A pool cleaner needs lift low in its tail, so that its driven front wheels keep their share of the weight under water. Two identical floats hang under the sloping filter well, one on each side of the pump.

- Net lift at least 2.2 N each, centred 200 mm or more behind the front axle.
- The well's underside rises rearward at 27.1°. It is 133 mm above the floor at 168 mm behind the front axle.
- Two round pegs hang from it, 6.2 mm across at the root and 28 mm long, 200 and 240 mm behind the axle and 99 mm from the centre plane.
- Free room: 69 to 130 mm from the centre plane, 150 to 273 mm behind the axle, and nothing below 97 mm above the floor.
- Permanently wet, chlorinated water to 4 m depth.
- No tools to fit it.
- 120,000 a year.

Lift per volume and no water uptake point to closed-cell EPP at 40 g a litre, with the beads fused by steam in a mould. A hollow moulding would need a watertight weld.

The block is 54 mm wide and 98 mm long. Its foot is level at 105 mm above the floor, and its top follows the well's slope, so it fills the wedge under the well. The volume is about 0.27 l, which lifts 0.27 × 0.96 × 9.81 = 2.5 N. Because the wedge is deepest at the rear, the lift is centred about 225 mm behind the axle.

Two blind holes, 0.6 mm smaller than the pegs, grip them, and buoyancy pushes the float further on. The holes stop inside the foam, so the foot stays closed. The sides have 1° of draft from the foot up, which lets the mould part there. The shape is symmetrical about its middle plane, so one tool serves both places.

The model, in CadQuery:

```python
"""Belly float. Pushed up on to two pegs under the well, beside the pump; x = 0 on its middle plane."""

import math
import cadquery as cq

DRAFT = 1
WELL = [(10, 22), (76, 22), (103, 100, 12), (271, 186, 6), (272, 250), (7.6, 250)]  # y, z
BELLY_FLOAT = (99, 27, 168, 266, 105)
FLOAT_PEGS, FLOAT_PEG = (200, 240), (6.2, 28)  # y; diameter and length under the well
SLOPE = cq.Plane(
    origin=(0, *WELL[3][:2]),
    xDir=(1, 0, 0),
    normal=(0, WELL[2][1] - WELL[3][1], WELL[3][0] - WELL[2][0]),
)  # the well's underside


def tan(degrees):
    return math.tan(math.radians(degrees))


def post(d, start, end, at=(0, 0), draft=DRAFT):
    """A round boss or core pin, d across at its start."""
    length = abs(end - start)
    way = cq.Vector(0, 0, math.copysign(1, end - start))
    return cq.Workplane(
        obj=cq.Solid.makeCone(d / 2, d / 2 - length * tan(draft), length, cq.Vector(*at, start), way)
    )


def slope_z(y):
    (y0, z0), (y1, z1) = WELL[2][:2], WELL[3][:2]
    return z0 + (z1 - z0) * (y - y0) / (y1 - y0)


_, half, front, back, foot = BELLY_FLOAT
foam = (
    cq.Workplane("XY", origin=(0, (front + back) / 2, foot))
    .placeSketch(cq.Sketch().rect(2 * half, back - front).vertices().fillet(4))
    .extrude(190 - foot, taper=DRAFT)
)

above = cq.Workplane(SLOPE).workplane(offset=-0.2).center(0, -75).rect(100, 250).extrude(100.2)
foam = foam.cut(above)

for y in FLOAT_PEGS:
    foam = foam.cut(post(FLOAT_PEG[0] - 0.6, slope_z(y) + 3, slope_z(y) - FLOAT_PEG[1] - 1, (0, y), draft=0.55))

result = foam
```
